Task: the link between a vacuum gripper's aluminium body and its suction cup. All the suction, about 5 Nl/s, passes through it, and it carries 80 N downward.

Take the body's underside as zero. Above it is a G1/2 port with an O-ring seat 21.4 mm across and 3 deep, tapped to 14. Below, the cup's rubbery hub starts at −6 and is 8 mm deep. Its bore is 22 mm for the first 1.5, narrows to 18.5 at 4, and stays so. The hub must push on by hand, seal, and stay on under the load. Below it there are at least 35 mm of open cup, even when the cup is folded up.

A 15 mm mesh disc, 0.6 thick, has to sit in the passage and come out for cleaning. Only 6 mm is free between body and hub, so think about how it gets tightened. The hall is damp. Yearly need: 1,500.

Everything here is round but the tool faces, so I turn it from 6061-T6 bar and anodise it.

A 28 mm collar fills the 6 mm gap. Its flats, 24 mm apart, suit only a thin spanner, so the bore is also broached as a socket for a 12 mm hexagon key, put in from below with the mesh out. The passage is at least 12.4 mm wide: 5 l/s through some 120 mm² is about 40 m/s, which costs roughly 1 kPa.

The O-ring is 18 × 2 on an 18.2 mm neck, squeezed by a fifth in the seat.

Below the collar a 22 mm shoulder centres the hub. A 19.3 mm rib presses 0.4 mm into its bore and seals. A 20 mm barb catches the hub's lower end: 80 N on 45 mm² is 1.8 MPa. The barb's ramp of 17° lets the hub go on by hand. The mesh springs into a 15.2 mm groove near the tip, and suction holds it against the shoulder.

The model, in OpenSCAD:

```openscad
// Cup fitting.

$fn = 96;

LEAD_IN = 0.4;
EDGE = 0.3;
THREAD_D = 20.955;  // ISO 228 G1/2
NECK_D = 18.2;
SEAT_H = 3;
PORT_LENGTH = 11;
FITTING_D = 28;
FITTING_FLATS = 24;
FITTING_H = 6;
// in the cup's hub
SHOULDER_D = 22;
SHOULDER_H = 2.5;
SHOULDER_CONE = 1;
SHANK_D = 18.5;
HUB_H = 8;
// the barb's long ramp lets the hub go on by hand
RIB_D = 19.3;
RIB_AT = 4.8;
RIB_H = 1.4;
BARB_D = 20;
BARB_H = 4.2;
FITTING_BORE_D = 12.4;
FITTING_SOCKET = 12.1;  // ISO 4762's socket for a 12 key
SCREEN_MOUTH_D = 14.4;
SCREEN_AT = 1.2;
SCREEN_GROOVE_D = 15.2;
SCREEN_GROOVE_W = 1;
FITTING_END = -FITTING_H - HUB_H - BARB_H;
eps = 0.01;

// The half section of a plain ring or groove.
module band(inner_d, outer_d, low, high) {
    translate([inner_d / 2, low])
        square([(outer_d - inner_d) / 2, high - low]);
}

// Corners of the male thread from its chamfered tip, over its neck, down to the seating face at height 0.
function stud() =
    let (neck = NECK_D / 2, crest = THREAD_D / 2)
    [[neck, PORT_LENGTH], [crest, PORT_LENGTH - crest + neck], [crest, SEAT_H], [neck, SEAT_H], [neck, 0]];

// Corners of the cup fitting's spigot from the collar down: shoulder, rib and barb.
function spigot_outline() =
    let (shank = SHANK_D / 2,
         step = -FITTING_H - SHOULDER_H,
         rib = -FITTING_H - RIB_AT,
         barb = -FITTING_H - HUB_H)
    [[SHOULDER_D / 2, -FITTING_H], [SHOULDER_D / 2, step + SHOULDER_CONE], [shank, step],
     [shank, rib], [RIB_D / 2, rib], [RIB_D / 2, rib - EDGE], [shank, rib - RIB_H],
     [shank, barb], [BARB_D / 2, barb], [BARB_D / 2, barb - LEAD_IN], [shank - LEAD_IN, FITTING_END]];

rim = FITTING_D / 2;
bore = FITTING_BORE_D / 2;
entry = SCREEN_MOUTH_D / 2;
top = PORT_LENGTH;
screen = FITTING_END + SCREEN_AT;
collar = [[rim - EDGE, 0], [rim, -EDGE], [rim, EDGE - FITTING_H], [rim - EDGE, -FITTING_H]];
inside = [[entry + LEAD_IN, FITTING_END], [entry, FITTING_END + LEAD_IN],
          [entry, screen + SCREEN_GROOVE_W], [bore, screen + SCREEN_GROOVE_W],
          [bore, top - LEAD_IN], [bore + LEAD_IN, top]];

module fitting() {
    difference() {
        rotate_extrude()
            difference() {
                polygon(concat(stud(), collar, spigot_outline(), inside));
                // The screen is bowed and springs into this groove; suction presses it on the shoulder
                band(FITTING_BORE_D, SCREEN_GROOVE_D, screen, screen + SCREEN_GROOVE_W);
            }
        // Socket for an ISO 2936 hexagon key, which reaches it through the cup when the screen is out
        translate([0, 0, FITTING_END - eps])
            cylinder(r = FITTING_SOCKET / 2 / cos(30), h = top - FITTING_END + 2 * eps, $fn = 6);
        // Flats for a thin 24 mm spanner
        for (side = [-1, 1])
            translate([0, side * (FITTING_FLATS + FITTING_D) / 2, -FITTING_H / 2])
                cube([FITTING_D + 2 * eps, FITTING_D, FITTING_H + 2 * eps], center = true);
    }
}

fitting();
```
